We hold a wafer's film frame on a moving table and need a small clamp for its edge. There are two per machine, 40 a year.

All radii are from the frame's centre, heights from the plate below. The frame's edge is at radius 148 mm and its top 18.2 mm up; you may bear on the outer 7 mm. A knurled M4 thumb screw, 30 mm long with a 16 mm head, goes into a tapped hole in the plate at radius 158 mm. The plate is flat and free out to 184 mm.

The screw gets finger-tight, say 200 N. To change the frame, the operator slackens the screw but doesn't take it out; the frame then lifts straight up. Clean, dry room.

The screw stands outside the frame, so the clamp works as a lever: a nose on the frame, a heel on the plate, the screw between them. It is milled from 6061-T6, 10 mm wide and 30 mm long, from radius 142 to 172 mm.

The heel is 18.2 mm tall inside, exactly the frame's top, so the strap lies level when tight. Its nose covers 6 mm of the edge. Slackened and turned a quarter, the strap lies along the edge and clears it by 5 mm; the screw's head clears by 2 mm.

The strap is 4.8 mm thick, 23 mm high overall, which leaves 7 mm of the screw in the plate. About 46 % of the 200 N reaches the nose: 92 N at 13 mm from the screw. Across the 4.5 mm hole the modulus is 5.5 × 4.8²/6 = 21 mm³, so the stress is 57 MPa.

CAD program (build123d, mm):

```python
"""Frame clamp. A strap on its heel: slackened, it swings clear of the film frame."""

from build123d import *

class Block:
    """The room that a piece fills in the machine. The piece's own origin is the middle of it."""

    def __init__(self, x, y, z):
        (self.x0, self.x1), (self.y0, self.y1), (self.z0, self.z1) = self.xs, self.ys, self.zs = x, y, z
        self.x, self.y, self.z = (sum(span) / 2 for span in (x, y, z))
        self.dx, self.dy, self.dz = self.size = tuple(high - low for low, high in (x, y, z))
        self.at = Pos(self.x, self.y, self.z)
        self.home = self.at.inverse()


def pair(middle, apart):
    return (middle - apart / 2, middle + apart / 2)


DOWN = (0, 0, -1)
CUT = Mode.SUBTRACT
METRIC = {2: (0.4, 2.4, 3.8, 4.4, 1.5), 3: (0.5, 3.4, 5.5, 6.5, 2.5), 4: (0.7, 4.5, 7, 8, 3), 5: (0.8, 5.5, 8.5, 9.5, 4),
          6: (1, 6.6, 10, 11, 5), 8: (1.25, 9, 13, 14, 6), 20: (2.5, 22, 30, 33, 17)}
WAFER_Z = 936
WAFER_X = -115
WAFER_Y = -160
RING_PLATE = Block(pair(WAFER_X, 270), pair(WAFER_Y, 290), (905, 917))
FILM_FRAME = (296, 276, 250, 1.2)
FRAME_SEAT_Z = WAFER_Z - 2
FRAME_CLAMP, FRAME_CLAMP_SCREW = Block((142, 172), pair(0, 10), (0, 23)), 158  # out from the film frame's centre and up from the plate: the frame lifts out past the screw's head


def rod(d, start, way, length, mode=Mode.ADD):
    with Locations(Plane(origin=start, z_dir=way).location):
        Cylinder(d / 2, length, align=(Align.CENTER, Align.CENTER, Align.MIN), mode=mode)


def outline(points, plane=Plane.XY):
    """A sketch through corners (u, v), rounded where a radius follows."""
    with BuildSketch(plane) as sketch:
        turn = sum(a[0] * b[1] - a[1] * b[0] for a, b in zip(points, [*points[1:], points[0]]))
        Polygon(*[p[:2] for p in (points if turn > 0 else points[::-1])], align=None)
        for u, v, radius in (p for p in points if len(p) > 2 and p[2]):
            fillet(sketch.vertices().sort_by_distance((u, v, 0))[0], radius)
    return sketch.sketch


def prism(axis, points, span, mode=Mode.ADD):
    """An outline in (y, z), (x, z) or (x, y), extruded along the third axis."""
    plane = {"x": Plane.YZ.offset(min(span)), "y": Plane.XZ.offset(-max(span)), "z": Plane.XY.offset(min(span))}[axis]
    add(extrude(outline(points, plane), abs(span[1] - span[0]), mode=Mode.PRIVATE), mode=mode)


with BuildPart() as piece:
    b, nose = FRAME_CLAMP, FRAME_SEAT_Z + FILM_FRAME[3] - RING_PLATE.z1
    with Locations(b.home):
        prism("y", [(b.x0, nose), (b.x1 - 6, nose), (b.x1 - 6, b.z0), (b.x1, b.z0), (b.x1, b.z1), (b.x0, b.z1)], b.ys)
        rod(METRIC[4][1], (FRAME_CLAMP_SCREW, 0, b.z1), DOWN, b.dz, CUT)

result = piece.part
```
